On top of a servo motor a plastic cover shuts the entry of the power lead. Make its joint tight to IP65 on the cast face.

Take x from the motor's mounting face and y from the centre line. The cover's base spans x 42 to 66.6 and y ±13, with walls 1.6 mm thick and a cross wall at x 60.7 to 62.2. Hard stops, 4.4 mm in diameter, hold the gap at 1.2 mm; they surround the screws at x 53.3, y ±9, in pockets open to the sides.

Through the joint pass an earth boss, 5 mm in diameter, at x 53.6, y 0, and a plug, 11 mm wide, at x 57.4 to 59.8. The plug rises through an opening in the cast face, at x 56.2 to 60.5 and y ±6.4. The metal has an open joint across it at x 62.5, so the sealed line has to close ahead of that.

Expect about 90 °C. Yearly need: 100,000.

The gap is fixed at 1.2 mm, so 1.5 mm nitrile sheet is squeezed by 20%. That 0.3 mm also takes up the unevenness of a cast face. A steel-rule die cuts it flat in one stroke.

The outline is 25 x 26.4 mm, 0.2 mm larger than the cover all round, so a slightly shifted gasket still lies under the walls. The screws' stops sit in slots 4.5 mm wide that run out to the sides. The screws are then outside the sealed line.

Boss and plug share one opening, which avoids a thin bridge between them: a 5.4 mm slot round the boss runs into a window of 3.6 x 11.8 mm for the plug. The window ends at x 60.5, so the cross wall presses on unbroken rubber and closes the line ahead of the metal's joint.

CAD program (CadQuery, mm):

```python
"""Power cover gasket."""

import math
import cadquery as cq

WINDOW_REAR = 60.5
EARTH_Z = 53.6
EARTH_BOSS_D = 5
HEADER_W = 11
PHASE_PLUG_T = 2.4
STOP_D = 4.2  # nominal; the cover's stops are 0.2 larger, 4.4
BOX_FRONT, BOX_REAR = 42, 66.6
BOX_HALF = 13
BOX_SCREW_X, BOX_SCREW_Y = 53.3, 9
BOX_GASKET_T = 1.5
BOX_SCREWS = [(BOX_SCREW_X, BOX_SCREW_Y), (BOX_SCREW_X, -BOX_SCREW_Y)]

outline = (
    cq.Workplane("XY")
    .box(BOX_REAR - BOX_FRONT + 0.4, 2 * BOX_HALF + 0.4, BOX_GASKET_T, centered=(True, True, False))
    .edges("|Z")
    .fillet(0.8)
    .translate(((BOX_FRONT + BOX_REAR) / 2, 0, 0))
)

stops = (
    cq.Workplane("XY")
    .pushPoints([(x, y + math.copysign(3, y)) for x, y in BOX_SCREWS])
    .slot2D(6 + STOP_D + 0.3, STOP_D + 0.3, 90)
    .extrude(BOX_GASKET_T)
)

# one opening, for the phase plug and the earth boss
window = (
    cq.Workplane("XY")
    .box(PHASE_PLUG_T + 1.2, HEADER_W + 0.8, BOX_GASKET_T, centered=(True, True, False))
    .edges("|Z")
    .fillet(0.8)
    .translate((WINDOW_REAR - (PHASE_PLUG_T + 1.2) / 2, 0, 0))
)
earth = (
    cq.Workplane("XY")
    .center(EARTH_Z + 2, 0)
    .slot2D(4 + EARTH_BOSS_D + 0.4, EARTH_BOSS_D + 0.4)
    .extrude(BOX_GASKET_T)
)

gasket = outline.cut(stops).cut(window).cut(earth)

result = gasket
```
